This part joins a robot's fixed base to its turning bearing and ends the turret's swing; we need 400 a year. Heights count from the base's deck, which has a 580 mm bore and M10 threads every 10° on a 644 mm circle, the first 5° either side of the front. The bearing's outer ring, 524 mm across with a 470 mm spigot 5 mm long, sits at 40 mm and takes 24 M12 screws on a 498 mm circle.

A turret lug 64 mm thick swings at 298 mm radius, centred 58 mm up, behind the arm. It must meet a rubber block 64 mm square and 70 mm thick at 152° either way from the front, with 75 kN; each block has one M12 screw. Two proximity switches, 24° either side of the arm on a 172 mm radius with tips at 36.5 mm and 4 mm range, must see metal from 151°. An 8 mm pin through the turret on that radius, 90° from the arm, sets the zero with the arm turned 90° from the front. Two guide tubes for cables, 41 mm across, hang from the turret on the same radius, 8.5° either side of the arm, to 46 mm below the deck; they must not touch the part, even with a block squeezed by 33 mm.

The part is a wide ring with one heavy lump on it, so I sand cast it in grey iron and machine only the joint faces, seats and holes. A 579.96 mm spigot centres it in the deck and a 470 mm seat centres the bearing, which keeps both on one axis.

The plate is 20 mm thick and rises to 40 mm under the bearing, which gives the M12 screws 32 mm of thread. The stop dog stands at the front and takes the place of two deck screws, leaving 34. Its root is about 100 by 60 mm: 75 kN at 38 mm above the plate, pushing at a slant, bends it with some 45 MPa at the worst corner, which grey iron bears.

A tongue at the back carries the switch target, whose top is at 34 mm, 2.5 mm below the switches. At 151° a switch is 5° short of its centre, and 172 × sin 5° = 15 mm, so the target is 30 mm across. The zero pin's hole is in its middle.

CAD program (build123d, mm):

```python
"""Top flange. Heights here count from the floor: the base's deck is z = 300. The front is +Y."""

import math
from collections import namedtuple
from functools import cache
from build123d import *

TURRET_STOP = 152
NEAR, FAR = -1, 1
SIDES = (NEAR, FAR)
DRAFT = math.tan(math.radians(1.2))
LEAD_IN = 0.5
EDGE_BREAK = 0.5  # on cut edges that a hand meets
SLIP = 0.04  # clearance of a pilot, off the shaft
PITCH = {3: 0.5, 4: 0.7, 5: 0.8, 6: 1, 8: 1.25, 10: 1.5, 12: 1.75, 16: 2, 20: 2.5}
TAP_DRILL = {3: 2.5, 4: 3.3, 5: 4.2, 6: 5, 8: 6.8, 10: 8.5, 12: 10.2, 16: 14, 20: 17.5}
CLEARANCE = {3: 3.4, 4: 4.5, 5: 5.5, 6: 6.6, 8: 9, 10: 11, 12: 13.5, 16: 17.5, 20: 22}
COUNTERBORE = {4: 8, 5: 10, 6: 11, 8: 15, 10: 18, 12: 20, 16: 26, 20: 36}


def facing(side, y, x=0, z=0):
    """A place at y from the middle plane, with its z pointing out to that side."""
    return Pos(x, side * y, z) * Rot(-90 * side, 0, 0)


def level(z):
    return Pos(0, 0, z)


def polar(r, angle):
    return r * math.cos(math.radians(angle)), r * math.sin(math.radians(angle))


def spots(at, points):
    return [at * Pos(u, v, 0) for u, v in points]


def circle(at, r, count, start=0):
    return spots(at, [polar(r, start + 360 * k / count) for k in range(count)])


Holes = namedtuple("Holes", "kind places d depth sink sunk cored through pitch", defaults=(0, 0, 0, False, 0))


def drilled(places, d, depth, through=True):
    return Holes("drill", places, d, depth, through=through)


def cleared(places, m, depth, sunk=0):
    """Clearance holes for screws of size m, with the heads sunk so deep."""
    return Holes("drill", places, CLEARANCE[m], depth, COUNTERBORE[m] if sunk else 0, sunk, through=True)


def tapped(places, m, depth, through=False, fine=0):
    return Holes("tap", places, m, depth, through=through, pitch=fine or PITCH[m])


def reamed(places, d, depth, through=False):
    return Holes("ream", places, d, depth, through=through)


def seat(places, d, depth, cored=0, through=False):
    """A fine seat with a lead-in; cored is the hole that is there before."""
    return Holes("seat", places, d, depth, cored=cored, through=through)


def broken(places, d):
    """The broken edge at the mouth of a hole that is there before."""
    return Holes("edge", places, d, EDGE_BREAK)


def tap_drill(holes):
    return TAP_DRILL[holes.d] if holes.pitch == PITCH[holes.d] else holes.d - holes.pitch


def drill_depth(holes):
    """How deep the drill's full diameter goes."""
    if holes.kind == "tap":
        return holes.depth + (2.5 if holes.through else 3) * holes.pitch
    return holes.depth + (1 if holes.through else 1.5 if holes.kind == "ream" else 0)


def bore(*features):
    """Cuts holes into the part that is being built."""
    for holes in features:
        r, deep = holes.d / 2, drill_depth(holes)
        if holes.kind == "tap" and not holes.through:
            wall = [(r, 0), (r, -holes.depth), (tap_drill(holes) / 2, -holes.depth), (tap_drill(holes) / 2, -deep)]
        elif holes.sunk:
            wall = [(holes.sink / 2, 2), (holes.sink / 2, -holes.sunk), (r, -holes.sunk), (r, -deep)]
        elif holes.kind in ("seat", "ream"):
            wall = [(r + LEAD_IN, 0), (r, -LEAD_IN), (r, -deep)]
        elif holes.kind == "edge":
            wall = [(r + deep, 0), (r, -deep)]
        else:
            wall = [(r, 0), (r, -deep)]
        if holes.sink and not holes.sunk:
            wall[:1] = [(holes.sink / 2, 0), (r, r - holes.sink / 2)]
        tool = revolved([(0, wall[0][1]), *wall, (0, -deep)])
        with Locations(*holes.places):
            add(tool, mode=Mode.SUBTRACT)


def point(frame, x=0, y=0, z=0):
    return [round(v, 3) for v in (frame * Pos(x, y, z)).position]


def revolved(profile):
    """A solid of revolution about z, from (radius, z) corners."""
    with BuildPart() as part:
        with BuildSketch(Plane.XZ):
            Polygon(*profile, align=None)
        revolve(axis=Axis.Z)
    return part.part


def tangents(circles, inset=0):
    """Round (u, v, radius) corners taken anticlockwise, a hollow corner with a negative radius: start, middle and end of each arc."""
    normals = []
    for (u, v, r), (p, q, s) in zip(circles, circles[1:] + circles[:1]):
        normals.append(math.atan2(q - v, p - u) - math.pi / 2 + math.asin((r - s) / math.hypot(p - u, q - v)))
    arcs = []
    for (u, v, r), a, b in zip(circles, normals[-1:] + normals, normals):
        sweep = (b - a) % math.tau if r > 0 else -((a - b) % math.tau)
        arcs.append([(u + (r - inset) * math.cos(a + sweep * t), v + (r - inset) * math.sin(a + sweep * t)) for t in (0, 0.5, 1)])
    return arcs


def outline(circles, inset=0):
    arcs = tangents(circles, inset)
    return Face(Wire([e for arc, then in zip(arcs, arcs[1:] + arcs[:1]) for e in (Edge.make_three_point_arc(*arc), Edge.make_line(arc[2], then[0]))]))


def lofted(circles, stations, plane=Plane.XZ, edge=0):
    """A straight loft of one outline through (offset, inset) stations; the ends that are drawn in get an edge radius."""
    with BuildPart() as part:
        loft([plane.offset(w) * outline(circles, inset) for w, inset in stations], ruled=True)
        if edge:
            ends = [w for w, inset in (stations[0], stations[-1]) if inset > 0]
            fillet([e for e in part.edges() if any(all(abs(plane.to_local_coords(e @ t).Z - w) < 1e-4 for t in (0, 1)) for w in ends)], edge)
    return part.part


def boss(r, start, end, edge=0):
    """A round boss or core along z, with draft; r is its radius at the end."""
    rise = math.copysign(edge, end - start)
    top = [(r, end - rise), (r - edge, end)] if edge else [(r, end)]
    return revolved([(0, start), (r + abs(end - start) * DRAFT, start), *top, (0, end)])


def face_at(part, place):
    """The largest flat face in the plane of a place."""
    plane = Plane(place)
    return max((face for face in part.faces().filter_by(plane) if abs(plane.to_local_coords(face.center()).Z) < 0.01), key=lambda face: face.area)


DRUM_TOP = 300
DECK_BORE_R = 290
FLANGE_R, FLANGE_TOP, FLANGE_CIRCLE, FLANGE_SCREWS = 350, 320, 322, 36
BEARING_UNDER = 340
BEARING_R = 262
RACE_R = 228
OUTER_CIRCLE = 249
OUTER_SCREWS = 24
OUTER_PILOT = (470, 5)
GUIDE_R, MASTER_D = 172, 8  # the circle of guide tubes and switches; the pin that sets an axis to its zero
FLANGE_SPIGOT = (2 * DECK_BORE_R - SLIP, 8)
STOP_R, STOP_Z, STOP_LUG_HALF = 298, 358, 32
STOP_BUFFER_SIZE = (64, 64)
STOP_BUFFER_HIGH = 70
DOG_FACES = [Rot(0, 0, 90 + side * (180 - TURRET_STOP)) * facing(side, -STOP_LUG_HALF - STOP_BUFFER_HIGH, STOP_R, STOP_Z) * Rot(side * math.degrees(math.atan(DRAFT)), 0, 0) for side in SIDES]
DOG_TOP = STOP_Z + STOP_BUFFER_SIZE[1] / 2 + 3
DOG_THREADS = tapped(DOG_FACES, 12, 22)
FLANGE_HOLES = cleared([at for at in circle(level(FLANGE_TOP), FLANGE_CIRCLE, FLANGE_SCREWS, 5) if at.position.Y < FLANGE_CIRCLE - 5], 10, FLANGE_TOP - DRUM_TOP, 11)
FLANGE_MOUTHS = broken(FLANGE_HOLES.places, FLANGE_HOLES.sink)
BEARING_SEAT = seat([level(BEARING_UNDER)], OUTER_PILOT[0], OUTER_PILOT[1] + 1, cored=2 * RACE_R + 4)
BEARING_THREADS = tapped(circle(level(BEARING_UNDER), OUTER_CIRCLE, OUTER_SCREWS), 12, BEARING_UNDER - DRUM_TOP - 8, True)
TARGET_TOP, TARGET_R = BEARING_UNDER - BEARING_SEAT.depth, 15  # the overrun switches see this boss
TONGUE_HALF = 20  # its tongue stays clear of the guide tubes when a buffer is fully squeezed
TARGET = Pos(0, -GUIDE_R, TARGET_TOP)
TARGET_HOLE = reamed([TARGET], MASTER_D, 12)
FLANGE_HOLDS = drilled(circle(level(FLANGE_TOP), 279, 4, 45), 6.6, FLANGE_TOP - DRUM_TOP + FLANGE_SPIGOT[1])  # they hold it on the mill


@cache
def top_flange_casting(stock=0):
    spigot, low = FLANGE_SPIGOT[0] / 2 + stock, DRUM_TOP - FLANGE_SPIGOT[1]
    with BuildPart() as part:
        add(revolved([(RACE_R - 6, DRUM_TOP + 8), (spigot - stock - 22, DRUM_TOP + 8), (spigot - stock - 18, low), (spigot - (0.3 if stock else 0), low), (spigot, DRUM_TOP - stock), (FLANGE_R - 0.3, DRUM_TOP - stock), (FLANGE_R, DRUM_TOP + 8),
                      (FLANGE_R - 0.3, FLANGE_TOP - 2), (FLANGE_R - 2, FLANGE_TOP), (BEARING_R + 4, FLANGE_TOP), (BEARING_R + 0.5, FLANGE_TOP + 4), (BEARING_R, BEARING_UNDER + stock), (RACE_R + 3, BEARING_UNDER + stock), (RACE_R + 2, FLANGE_TOP + 4), (RACE_R - 5, FLANGE_TOP)]))
        tongue = [(-TONGUE_HALF, -RACE_R - 4, 12), (TONGUE_HALF, -RACE_R - 4, 12), (0, -GUIDE_R, TARGET_R + 2)]
        add(lofted(tongue, [(DRUM_TOP, 0.2), (DRUM_TOP + 8, 0), (FLANGE_TOP, 0.3)], Plane.XY))
        add(TARGET * boss(TARGET_R, FLANGE_TOP - TARGET_TOP - 1, stock))
        corner = [point(DOG_FACES[0], along, 0, -4)[:2] for along in (3 - STOP_BUFFER_SIZE[0] / 2, STOP_BUFFER_SIZE[0] / 2 - 6)]
        dog = [*((u, v, 4) for u, v in corner), *((-u, v, 4) for u, v in corner[::-1])]
        add(lofted(dog, [(FLANGE_TOP - 1, (STOP_Z - DOG_TOP) * DRAFT), (DOG_TOP, (DOG_TOP - STOP_Z) * DRAFT)], Plane.XY))
    return part.part


with BuildPart() as part:
    add(top_flange_casting())
    for z in (DRUM_TOP, BEARING_UNDER):
        chamfer(face_at(part, level(z)).outer_wire().edges(), EDGE_BREAK)
    bore(FLANGE_HOLDS, FLANGE_HOLES, FLANGE_MOUTHS, BEARING_SEAT, BEARING_THREADS, TARGET_HOLE, DOG_THREADS)

result = part.part
```
